Please design the captive nut that pulls a valve's end gland onto a male 1/4 in face-seal fitting. We need 10,000 a year.

Take the top of the gland's sealing bead as datum. The gland is 316L stainless. Its head is 12.2 mm in diameter and reaches back 5 mm to a square shoulder, which the nut pulls on. Behind it is an 8.9 mm neck with 17.1 mm free before the valve body. The nut must turn and slide on that neck, and it goes on before the gland is fixed to the body. The male thread is 9/16-18 UNF. Fitters use a 3/4 in (19.05 mm) spanner and tighten an eighth of a turn past finger-tight, many times. The gasket lies at the datum, and a helium probe must reach it with the joint made up. The gas is at 69 bar and may be damp. Our bar racks are metric.

The nut lies outside the gasket, where the gas does not reach it; it is 316 to resist damp air as well as the gland does. Stainless threads gall when remade often, so this one, left plain, needs grease on the thread. The shoulder needs it too: it turns under the full load against the stainless gland, and dry it would gall or drag the gland round on the gasket. With no inch hexagon bar on the racks, the 19.05 mm flats are milled on round bar and the rest is turned.

A 9.5 mm hole slides on the 8.9 mm neck but cannot pass the 12.2 mm head. Ahead of the shoulder a 12.9 mm bore clears the head.

There is 11.4 mm of thread from the mouth, then a 14.5 mm relief, 2.5 mm long, where the threading tool runs out. The 1.6 mm test hole sits 8.2 mm from the back face: 3.2 mm of shoulder plus the 5 mm head. That puts it level with the gasket, and it opens into the relief, so it cuts no thread. The mouth is countersunk to 15.2 mm to start the fitting.  At 20.6 mm overall, the nut slides back about 14 mm to uncover the gland.

The model, in build123d:

```python
"""End nut. Z = 0 is the back face, with the mouth up; the datum, the top of the gland's bead, lies at Z = 8.2."""

from math import cos, radians, tan
from build123d import *

PORT_D = 14.29
SLOPE = tan(radians(30))  # of the hexagon's chamfers
BREAK = 0.3  # broken edges
HEAD_L = 5
END_AF, END_L, END_COLLAR_D, END_COLLAR_L, END_HOLE, END_MOUTH = 19.05, 20.6, 18.2, 2.5, 9.5, 15.2
END_SHOULDER, END_CORE, END_THREAD_L, END_RELIEF_D, END_RELIEF_L = 3.2, 12.9, 11.4, 14.5, 2.5  # full thread right up to the relief
LEAK_D, LEAK_SINK, LEAK_Z = 1.6, 2.2, END_SHOULDER + HEAD_L  # test hole, over the gasket


def half(*steps):
    """Half section of a round piece, from (diameter, height) corners."""
    return Polygon(*[(d / 2, z) for d, z in steps], align=None)


def corners_at(sketch, *steps):
    """The vertices of a half section at these (diameter, height) corners."""
    return [sketch.vertices().sort_by_distance((d / 2, z, 0))[0] for d, z in steps]


def hexagon_outline(af, across, z0, z1):
    """The turned outline of a hexagon: 30 degree chamfers from the flats out to the corners."""
    drop = (across - af) / 2 * SLOPE
    return [(af, z0), (across, z0 + drop), (across, z1 - drop), (af, z1)]


def corners(af):
    return af / cos(radians(30))


thread_end, sink = END_L - END_THREAD_L, (END_MOUTH - PORT_D) / 2
relief_end = thread_end - END_RELIEF_L
with BuildPart() as nut:
    with BuildSketch():
        RegularPolygon(END_AF / 2, 6, major_radius=False, rotation=30)
    extrude(amount=END_L)
    with BuildSketch(Plane.XZ) as section:
        half((END_HOLE, 0), (END_COLLAR_D, 0), (END_COLLAR_D, END_COLLAR_L),
             *hexagon_outline(END_AF - BREAK, corners(END_AF) + BREAK, END_COLLAR_L, END_L),
             (END_MOUTH, END_L), (PORT_D, END_L - sink), (PORT_D, thread_end), (END_RELIEF_D, thread_end), (END_RELIEF_D, relief_end),
             (END_CORE, relief_end), (END_CORE, END_SHOULDER), (END_HOLE, END_SHOULDER))
        chamfer(corners_at(section, (END_COLLAR_D, 0)), BREAK)
    revolve(axis=Axis.Z, mode=Mode.INTERSECT)
    with Locations(Plane((END_AF / 2, 0, LEAK_Z), z_dir=(1, 0, 0))):
        CounterSinkHole(LEAK_D / 2, LEAK_SINK / 2, END_AF / 2, 90)

result = nut.part
```
